- Closes the bay of a control servo in an aircraft's wing or tail skin; removed to change the servo.
- Datum: the servo's shaft axis where it leaves the case; x along the shaft, y aft.
- Skin opening: x = −41.4 to 13.4, y = −17.4 to 32.4, corner radius 4.4.
- Seat: 5.4 mm outside the shaft axis, with pilot holes for 2.2 mm tapping screws at x = −37 and 9, y = −13 and 28.
- The servo's arm stands out through the cover. It is 2.5 mm thick, from x = 2.5 to 5, and about 6 mm wide there; it swings 25° each way.
- Air load: about 1.5 N.
- Sun, dust, 0 to 40 °C.
- 800 a year.

This is a flat lid, so I rout it from 2 mm ASA sheet: it stands sunlight, weighs little, and a change of servo costs only a new drawing. At 54 × 49 mm it leaves 0.4 mm to the skin all round. A 2 mm cutter makes the outline, the holes and the slot with its 1.5 mm corners. It must not go on a laser: ASA contains acrylonitrile, which gives off hydrogen cyanide as it burns, and the edges melt.

The four 2.4 mm holes are centred on the 4 mm corner radii, which leaves an even 2.8 mm of plastic round each.

The slot decides whether the servo works. The cover's outer face is 7.4 mm from the shaft axis. At 25° the arm's middle has moved 3.5 mm there, and its edge reaches about 6.7 mm. I make the slot 17 mm long, 8.5 each way, so more than 1 mm is left, even at its rounded corners. It is 4 mm wide for the 2.5 mm arm: enough to clear it, and narrow enough to keep most of the dust out.

The model, in CadQuery:

```python
"""Servo cover. x and y are from the servo's datum; z = 0 is the middle of the sheet, 6.4 mm outside the shaft axis."""

import cadquery as cq

BAY = (-41, 13, -17, 32)
COVER_SCREWS = [(x, y) for x in (-37, 9) for y in (-13, 28)]
COVER_SHEET = 2


def window(x0, x1, y0, y1, radius):
    """A rounded rectangular block, as thick as the sheet."""
    return (
        cq.Workplane("XY")
        .box(x1 - x0, y1 - y0, COVER_SHEET)
        .edges("|Z")
        .fillet(radius)
        .translate(((x0 + x1) / 2, (y0 + y1) / 2, 0))
    )


cover = window(*BAY, 4).cut(window(2, 6, -8.5, 8.5, 1.5))
holes = (
    cq.Workplane("XY")
    .pushPoints(COVER_SCREWS)
    .circle(2.4 / 2)
    .extrude(COVER_SHEET / 2, both=True)
)

result = cover.cut(holes)
```
